Design the palm and fixed thumb of an adult-size left robotic hand. Datum: lid top on the wrist's axis; x right, y rearward, z up, palm facing front.

- Wrist: the palm sits at z = 6 on an oval spigot, 37.7 x 28.7 mm, up to z = 21. A 1.2 mm collar surrounds it, 47 x 38 mm outside, its top at z = 26.5 sloping 7° down to the right.
- Knuckle pins at y = -3; x, z and lean to the right: -19.5, 133, -3°; 4, 132, 2°; 24.5, 128.5, 22°; 43, 119, 23°.
- Each knuckle's tenon starts 5 mm below its pin, 15 x 14 mm tapering to 10 x 12 over 18 mm, rear face 10 mm behind the pin.
- Cords enter 9.5 mm ahead of each pin and 5.4 below, and run straight to x = ±3 and ±9, y = 3, z = 0 in 2.5 mm liners.
- A rubber strip, 42 x 11 x 1.5 mm, stands upright on the index finger's outer side and swings with it as it folds 80° forward. Its inner face is centred at x = -30.3, y = 0, z = 138.9, with the rear edge turned 15° inward.
- Knock: 20 N, 100 mm above a pin. Knuckles must be replaceable.
- One a year.

The sockets decide the structure. One screw from behind, 19.5 mm below each pin, draws the tenon against the socket's rear wall. A front knock then prises the wall's lip with 20 x 119.5 / 14.5 = 165 N. I keep that wall 4 to 6 mm thick, with 3 mm under the screw's head.

Palm and thumb are one PLA print, made upright with four perimeters. The middle is hollow, under a gabled roof that prints unsupported.

Threading a liner blind across a hollow would fail, so 6.6 mm guide tubes on a web carry 3.2 mm holes through it. Web and tubes start at z = 21.5, over the open wrist bore, so they are printed on support that comes out from below. A seat at each upper end takes an eyelet, where the cord bends.

The wrist bore leaves 0.15 mm a side round the spigot for glue. A rebate takes the collar, so that it lies flush. Pads, folds and a crease make the front read as a palm.

The part in CadQuery (millimetres):

```python
"""Palm. The walls behind the knuckles' sockets are 4 to 6 thick. A knock stresses their skins to 27 MPa along the layers and 13 across."""

import math
import cadquery as cq

LEAD_IN = 0.5  # chamfer on tenons, spigots and mouths
GLUE_GAP = 0.15  # a side, between printed pieces that are glued or pushed together
TAPPING_CLEAR = 2.6
FLANGE_D = 53
FLANGE_H = 6
COLLAR = (47, 38)  # oval
COLLAR_WALL = 1.2
COLLAR_TOP = 26.5
COLLAR_SLANT = 7
WRIST = tuple(size - 2 * (COLLAR_WALL + GLUE_GAP) for size in COLLAR)
WRIST_BORE = (38, 29)
SOCKET_TOP = 21.5
PALM_ROWS = [
    (FLANGE_H, -23.5, 23.5, -19, 19, 2), (22, -23.5, 23.5, -19, 19, 2), (31, -25, 24.5, -19, 19, 2.1),
    (40, -29, 29, -19, 18, 2.2), (50, -34.5, 35, -19, 17, 2.5), (58, -38.5, 38.5, -19, 16.5, 2.7),
    (68, -41, 40.5, -17.5, 16, 2.9), (80, -39, 43, -15.5, 14.5, 3.1), (92, -35, 44.5, -14.5, 13.5, 3.4),
    (100, -33.5, 47, -14.5, 13.5, 3.7), (108, -33, 50, -16, 13.5, 4.2), (118, -31, 51.5, -17.5, 13.5, 4.5),
    (132, -28.5, 51, -18, 13.5, 4.5),
]
PALM_MOUNDS = [
    (-18, 68, 19, 22, 9.5),  # ball of the thumb
    (24, 64, 16, 20, 6),  # heel
    (-21, 122, 10, 14, 5), (1, 118, 11, 9, 5), (20, 115, 9, 9, 5), (40, 108, 10, 10, 7),  # pads under the fingers
]
PALM_FOLDS = [
    ([(-8, 106), (6, 103), (15, 98), (33, 95)], 1.2, 4),  # under the pads
    ([(7, 106), (10, 114), (11, 118)], 1.2, 2.5), ([(25, 107), (30, 116)], 1.2, 2.5),  # between them
    ([(4, 78), (5, 102)], 0.7, 2),  # the crease runs on through the hollow
    ([(8, 63), (22, 62), (35, 59)], -1.8, 4), ([(9, 74), (27, 72)], -0.7, 3), ([(16, 50), (31, 50)], -0.7, 3),  # crests of the heel
    ([(-26, 78), (-19, 79), (-6, 75)], -1.2, 6), ([(-15, 65), (-2, 63)], -0.8, 3), ([(-22, 60), (-15, 57)], -0.8, 3),  # and of the thumb's ball
]
CREASE_Z, CREASE_REACH, CREASE_DEPTH, CREASE_W = 52, 28, 1.2, 2.5  # line up the middle of the palm
BROW, BROW_FRONT, BROW_BACK = 3.5, 0.5, 0.15  # the palm rounds off toward the knuckles: over what height, by what share
LOFT_STEP, PALM_STEP = 3, 2  # between lofted sections
THUMB_ROWS = [
    (42, -24, -8, -12, 4, 2.2), (53, -34, -8, -19, 7, 2.2), (62, -40, -11, -23, 7, 2.2), (71, -46, -16, -25, 7, 2.3),
    (81, -47.5, -22, -25, 5, 2.3), (91, -49.5, -30, -25, 1, 2.3), (100, -53.5, -35, -27, -5, 2.3),
    (107, -57, -36.5, -29, -9, 2.4), (120, -58, -38, -32, -13, 2.4), (130, -58, -41, -33, -17, 2.3),
    (136, -57.5, -44.5, -32, -19, 2.2),
]
THUMB_TIP, THUMB_BLEND = 144.5, 2
THUMB_LINES, THUMB_LINE_R, THUMB_LINE_DEPTH = (122.5, 135.5), 1, 0.5  # short creases under its pad and its tip
HOLLOW_ROWS = [  # room in the palm, with a gabled roof that prints unsupported
    (SOCKET_TOP, -19.5, 19.5, -15, 15, 2), (31, -19.5, 19.5, -15, 15, 2), (43, -26.5, 26.5, -16, 14.5, 2.2),
    (58, -34, 34.5, -18, 13, 2.6), (72, -36, 37.5, -16.5, 12, 2.8), (83, -33, 37.5, -12.5, 10.5, 3),
    (93, -28, 31, -7.5, 6.5, 3), (102, -21, 22, -1.5, 0.5, 3),
]
KNUCKLES = {"Index": (-19.5, 133, -3), "Middle": (4, 132, 2), "Ring": (24.5, 128.5, 22), "Little": (43, 119, 23)}
PIN_Y = -3
KNUCKLE_W = 18
LUG_PLAY = 0.3
SEAT = 5
HEEL_BACK = 10
FORK_TENON = ((15, 14), (10, 12), 18)
TENON_EDGE = 2.5
SOCKET_NOSE = 1.2
FORK_SCREW_Z, FORK_SCREW_Y, SPOT_FACE = -19.5, 13, 5  # one screw from behind frees a finger with its knuckle
STRIP_L = 42
STRIP_W = 11
STRIP_AT, STRIP_TURN, STRIP_PLAY = (-10.5, 3, 6.5), 15, 0.4
STRIP_FLAT_X = -28.8  # how far the strip's way cuts into the palm's edge, from the hand's axis
EYE_SUNK, EYE_NOTCH = 0.4, (2.5, 8, 0.9)  # a folded finger stays clear of the eyelet, and its cord leaves by a notch
EYE = (0, -9.5, -SEAT - EYE_SUNK)  # where the cord enters the palm, from the pin
COMB_PITCH, COMB_Y = 6, 3  # the cords' row under the flange
EYELET_RIM = 4.5
EYELET_RIM_T = 1
LINER_L = 110
LINER_HOLE = 3.2
GUIDE_D, GUIDE_WEB = 6.6, 1.7  # tubes on a web lead the liners through the palm's hollow


def blend(rows, at):
    """The sizes at a place between rows, on smooth curves that never overshoot them."""
    at = min(max(at, rows[0][0]), rows[-1][0])
    k = min(sum(row[0] <= at for row in rows), len(rows) - 1) - 1
    step = rows[k + 1][0] - rows[k][0]
    t = (at - rows[k][0]) / step

    def slope(j, i):
        p, q = ((rows[m + 1][i] - rows[m][i]) / (rows[m + 1][0] - rows[m][0]) for m in (max(j - 1, 0), min(j, len(rows) - 2)))
        return 2 * p * q / (p + q) if p * q > 0 else 0

    return [(1 - t) ** 2 * ((1 + 2 * t) * rows[k][i] + t * step * slope(k, i))
            + t * t * ((3 - 2 * t) * rows[k + 1][i] - (1 - t) * step * slope(k + 1, i)) for i in range(1, len(rows[0]))]


def spaced(start, end, step):
    count = round((end - start) / step)
    return [start + (end - start) * k / count for k in range(count + 1)]


def rim(angle, fullness):
    """A point on a unit section; angle 0 is the front."""
    u, v = math.sin(angle), -math.cos(angle)
    radius = (abs(u) ** fullness + abs(v) ** fullness) ** (-1 / fullness)
    return u * radius, v * radius


def section(z, left, right, front, back, fullness, share=1.0, count=16):
    spots = (rim(math.pi + math.tau * k / count, fullness) for k in range(count))
    points = [cq.Vector((left + right + share * u * (right - left)) / 2, (front + back + share * v * (back - front)) / 2, z) for u, v in spots]
    return cq.Wire.assembleEdges([cq.Edge.makeSpline(points, periodic=True, parameters=list(range(count + 1)))])


def limb(rows, tip=None):
    """A smooth body along z through its rows, closed by a dome that ends at tip."""
    sections = [section(z, *blend(rows, z)) for z in spaced(rows[0][0], rows[-1][0], LOFT_STEP)]
    if tip:
        z, *last = rows[-1]
        sections += [section(z + (tip - z) * math.sin(a), *last, share=math.cos(a)) for a in map(math.radians, (20, 38, 54, 68, 78, 85))]
    return cq.Workplane(obj=cq.Solid.makeLoft(sections))


def knuckle(name):
    """A knuckle's place on the hand."""
    x, z, lean = KNUCKLES[name]
    return cq.Location((x, PIN_Y, z), (0, 1, 0), lean)


FORK_SCREW = cq.Location((0, FORK_SCREW_Y, FORK_SCREW_Z), (1, 0, 0), -90)  # from the pin


def spot(place, *point):
    return cq.Vector(*(place * cq.Location(point)).toTuple()[0])


def seat_line(reach):
    """The palm's top in x and z: a flat under each knuckle, so far to each side."""
    return [(p.x, p.z) for name in KNUCKLES for p in (spot(knuckle(name), side * reach, 0, -SEAT) for side in (-1, 1))]


def distance(x, z, points):
    """From a place on the palm's face to the nearest point of a fold."""
    gaps = []
    for (ax, az), (bx, bz) in zip(points, points[1:]):
        t = min(max(((x - ax) * (bx - ax) + (z - az) * (bz - az)) / ((bx - ax) ** 2 + (bz - az) ** 2), 0), 1)
        gaps.append(math.hypot(x - ax - t * (bx - ax), z - az - t * (bz - az)))
    return min(gaps)


def palm_section(z, count=72):
    left, right, front, back, fullness = blend(PALM_ROWS, z)
    middle, arch, points = (left + right) / 2, seat_line(KNUCKLE_W / 4), []
    arch = [(-60, arch[0][1] - 3), *arch, (60, arch[-1][1] - 6)]
    for k in range(count + 1):
        turn = math.tau * k / count
        u, v = rim(turn - 0.5 * math.sin(turn), fullness)  # closer together on the face
        x = middle + u * (right - left) / 2
        brow = 1 / (1 + math.exp((blend(arch, x)[0] + 1.5 - z) / BROW))
        rise = sum(high * math.exp(-((x - mx) / wide) ** 2 - ((z - mz) / tall) ** 2) for mx, mz, wide, tall, high in PALM_MOUNDS)
        rise -= sum(deep * math.exp(-distance(x, z, fold) / wide) for fold, deep, wide in PALM_FOLDS)
        rise -= CREASE_DEPTH * math.exp(-abs(x - middle) / CREASE_W - ((z - CREASE_Z) / CREASE_REACH) ** 4)
        face, rear = (rise - front) * (1 - BROW_FRONT * brow), back * (1 - BROW_BACK * brow)
        points.append(cq.Vector(x, v * (rear + (face - rear) * (1 - math.tanh(3 * v)) / 2), z))
    return cq.Wire.assembleEdges([cq.Edge.makeSpline(points, parameters=list(range(count + 1)))])


def palm_skin(start, end):
    return cq.Workplane(obj=cq.Solid.makeLoft([palm_section(z) for z in spaced(start, end, PALM_STEP)]))


def cord_way(name):
    """The straight way of a cord through the hand: the eye, and the direction down to the flange's underside."""
    eye = spot(knuckle(name), *EYE)
    return eye, (comb(name) - eye).normalized()


def comb(name):
    return cq.Vector((list(KNUCKLES).index(name) - 1.5) * COMB_PITCH, COMB_Y, 0)


def strip_plane():
    """The rear strip's inner face: x runs up the strip and z away from the hand."""
    place = (
        knuckle("Index")
        * cq.Location(STRIP_AT)
        * cq.Location((0, 0, 0), (0, 1, 0), -KNUCKLES["Index"][2])
        * cq.Location((0, 0, 0), (0, 0, 1), -STRIP_TURN)
    )
    return cq.Plane(place * cq.Plane((0, 0, 0), (0, 0, 1), (-1, 0, 0)).location)


def tenon_size(tenon, z, grow=0.0):
    """Its width and depth, so far from its root."""
    root, tip, long = tenon
    return [a + (b - a) * z / long + grow for a, b in zip(root, tip)]


def socket(tenon):
    """Room for a knuckle's tenon, over a face at z = 0."""
    mouths = []
    for z, flare in ((-LEAD_IN, 2 * LEAD_IN), (LEAD_IN, 0), (tenon[2] + LEAD_IN, 0)):
        width, depth = tenon_size(tenon, z, 2 * GLUE_GAP + flare)
        mouth = (
            cq.Sketch()
            .push([(0, HEEL_BACK + flare / 2 - depth / 2)])
            .rect(width, depth)
            .reset()
            .vertices(">Y")
            .fillet(TENON_EDGE + flare / 2)
            .reset()
            .vertices("<Y")
            .fillet(SOCKET_NOSE + flare / 2)
            .reset()
        )
        mouths.append(mouth.moved(cq.Location((0, 0, z))))
    return cq.Workplane("XY").placeSketch(*mouths).loft(ruled=True)


def collar_rim():
    return cq.Plane(cq.Location((0, 0, COLLAR_TOP), (0, 1, 0), COLLAR_SLANT))


def palm_hollow():
    """The room in the palm, less the guide tubes and the web that ties them to its sides."""
    eye, _ = cord_way("Middle")
    guides = cq.Workplane(cq.Plane((0, COMB_Y, 0), (1, 0, 0), (0, eye.y - COMB_Y, eye.z))).box(
        2 * PALM_ROWS[-1][2], GUIDE_WEB, eye.z, centered=(True, True, False)
    )
    for name in KNUCKLES:
        _, down = cord_way(name)
        guides = guides.union(cq.Solid.makeCylinder(GUIDE_D / 2, LINER_L, comb(name), down * -1))
    return limb(HOLLOW_ROWS).cut(guides)


rebate = (  # for the collar
    cq.Workplane("XY")
    .circle(FLANGE_D / 2 + 5)
    .ellipse(WRIST[0] / 2, WRIST[1] / 2)
    .extrude(2 * COLLAR_TOP)
    .cut(cq.Workplane(collar_rim()).workplane(offset=GLUE_GAP).rect(200, 200).extrude(100))
)
flat = (  # the rear strip swings over it, and it stops short of the index socket's wall
    cq.Workplane(strip_plane())
    .workplane(offset=-STRIP_PLAY)
    .placeSketch(cq.Sketch().rect(STRIP_L + 3, 2 * STRIP_W + 6).vertices().fillet(4).reset())
    .extrude(6)
    .intersect(cq.Workplane("YZ", origin=(STRIP_FLAT_X, 0, 0)).rect(500, 500).extrude(-100))
)
room = socket(FORK_TENON).val()  # its screw draws each tenon against the socket's rear wall

palm = palm_skin(FLANGE_H, PALM_ROWS[-1][0]).union(limb(THUMB_ROWS, THUMB_TIP))
joined = palm.val()


def in_crook(edge):
    """Whether an edge lies where the thumb's skin meets the palm's."""
    faces = edge.ancestors(joined, "Face").Faces()
    return len(faces) == 2 and all(face.geomType() != "PLANE" for face in faces)


palm = palm.edges().filter(in_crook).fillet(THUMB_BLEND)
for z in THUMB_LINES:
    left, right, front, *_ = blend(THUMB_ROWS, z)
    palm = palm.cut(
        cq.Workplane("YZ", origin=((left + right) / 2, front + THUMB_LINE_DEPTH - THUMB_LINE_R, z))
        .circle(THUMB_LINE_R)
        .extrude((right - left) / 2, both=True)
    )
seats = seat_line(KNUCKLE_W / 2 + LUG_PLAY)
ends = seat_line(KNUCKLE_W)
palm = palm.cut(
    cq.Workplane("XZ")
    .polyline([ends[0], *seats[1:-1], ends[-1], (ends[-1][0], 150), (ends[0][0], 150)])
    .close()
    .extrude(40, both=True)
)
palm = palm.cut(flat).cut(rebate)
palm = palm.cut(  # takes the flange's spigot
    cq.Workplane("XY", origin=(0, 0, FLANGE_H))
    .ellipse(WRIST_BORE[0] / 2, WRIST_BORE[1] / 2)
    .extrude(SOCKET_TOP - FLANGE_H)
)
palm = palm.cut(
    cq.Workplane("XY", origin=(0, 0, FLANGE_H - LEAD_IN))
    .ellipse(WRIST_BORE[0] / 2 + 2 * LEAD_IN - GLUE_GAP, WRIST_BORE[1] / 2 + 2 * LEAD_IN - GLUE_GAP)
    .workplane(offset=2 * LEAD_IN)
    .ellipse(WRIST_BORE[0] / 2 - GLUE_GAP, WRIST_BORE[1] / 2 - GLUE_GAP)
    .loft()
)
palm = palm.cut(palm_hollow())
for name in KNUCKLES:
    palm = palm.cut(room.moved(knuckle(name) * cq.Location((0, 0, -SEAT), (0, 1, 0), 180)))

    screw = cq.Plane(knuckle(name) * FORK_SCREW)
    palm = palm.cut(cq.Workplane(screw).circle(SPOT_FACE / 2).extrude(10))
    palm = palm.cut(cq.Workplane(screw).circle(TAPPING_CLEAR / 2).extrude(-5))

    # the eyelet's seat, and one unbroken way for the liner
    eye, down = cord_way(name)
    seat = eye + down * (EYELET_RIM_T + GLUE_GAP)
    palm = palm.cut(cq.Solid.makeCylinder(EYELET_RIM / 2 + GLUE_GAP, 3 * EYELET_RIM_T, seat, down * -1))
    palm = palm.cut(cq.Solid.makeCone(LINER_HOLE / 2 + 0.3, LINER_HOLE / 2 - 0.1, 0.4, seat, down))
    palm = palm.cut(cq.Solid.makeCylinder(LINER_HOLE / 2, LINER_L, seat, down))

    notch = cq.Plane(knuckle(name) * cq.Location((0, EYE[1] - EYE_NOTCH[1] / 2, -SEAT)))
    palm = palm.cut(cq.Workplane(notch).box(EYE_NOTCH[0], EYE_NOTCH[1], 2 * EYE_NOTCH[2]))

result = palm
```
